The patient's left shoe stands on this part. Below it, two force sensors must feel toe and heel separately.

Take the foot's centre line and the ankle axis as datum. The sole underneath reaches 228 mm ahead, 72 behind and about 58 to each side; stay within it. Rubber pucks, 20 mm across, stand on the sensors 165 ahead and 28 behind, on the centre line. A rubber mat fills the rest of the 3 mm gap, 0.4 mm lower than the pucks. Four M3 screws on 3 mm spacers hold the part down, 25 to each side, 72 and 112 ahead.

Two cloth flaps, 64 wide and centred 92 ahead, come from below and turn up round the shoe from 38 mm off the centre line. On the outer side a bracket stands 49 mm off it, from 40 ahead to 40 behind.

The load is 1000 N, indoors, with street dirt. 100 a year.

Toe and heel can only be told apart if the plate yields between them. I therefore make it thin: 1.9 mm of 7075-T6, which springs back where a soft alloy would stay bent. From the front screws to the toe puck is 53 mm. At 110 mm width that end gives way at no more than 3EI/L³ = 90 N/mm, so the shoe's load goes mostly into puck and mat, not into the screws.

The outline follows the foot, 300 mm long and about 115 wide, and narrows at the heel, where it clears the bracket by nearly 4 mm. Two notches, 65 mm wide, cut in to 38 mm from the centre line and let the flaps rise beside the shoe. Their inner corners have a 2 mm radius.

It is laser-cut flat and needs no tool. The edges are deburred on both sides, since hands and cloth touch them, and the plate is anodised.

The model, in CadQuery:

```python
"""Left foot plate. x = 0 lies 78 mm to the outer side of the foot's centre line, y = 0 at the ankle axis with -y ahead, and z = 0 at the underside."""

import cadquery as cq

CLEAR = {3: 3.4, 4: 4.5, 5: 5.5, 6: 6.6, 8: 9}
INSOLE_T = 1.9
FOOT_X = -78
FOOT_FRONT = [(-18, -165, 90), (-42, -228, 38), (-122, -228, 42), (-138, -160, 90), (-122, -60, 150), (-124, 72, 42)]
INSOLE = [(-33, -70, 100), *FOOT_FRONT, (-33, 72, 42)]
BINDING_Y = -92
BINDING_W = 64
BINDING_HALF = 44
BINDING_SCREWS = [(FOOT_X + x, BINDING_Y + y) for x in (-25, 25) for y in (-20, 20)]


def flap_notches(root):
    return (
        cq.Workplane("XY")
        .pushPoints([(FOOT_X + side * (root + 40), BINDING_Y) for side in (-1, 1)])
        .rect(80, BINDING_W + 1)
        .extrude(INSOLE_T)
        .edges("|Z")
        .fillet(2)
    )


def make_left_foot_plate():
    plate = cq.Workplane("XY").polyline([(x, y) for x, y, r in INSOLE]).close().extrude(INSOLE_T)
    for x, y, r in INSOLE:
        plate = plate.edges("|Z").edges(cq.selectors.NearestToPointSelector((x, y, INSOLE_T / 2))).fillet(r)

    screws = cq.Workplane("XY").pushPoints(BINDING_SCREWS).circle(CLEAR[3] / 2).extrude(INSOLE_T)
    return plate.cut(flap_notches(BINDING_HALF - 6)).cut(screws)


result = make_left_foot_plate()
```
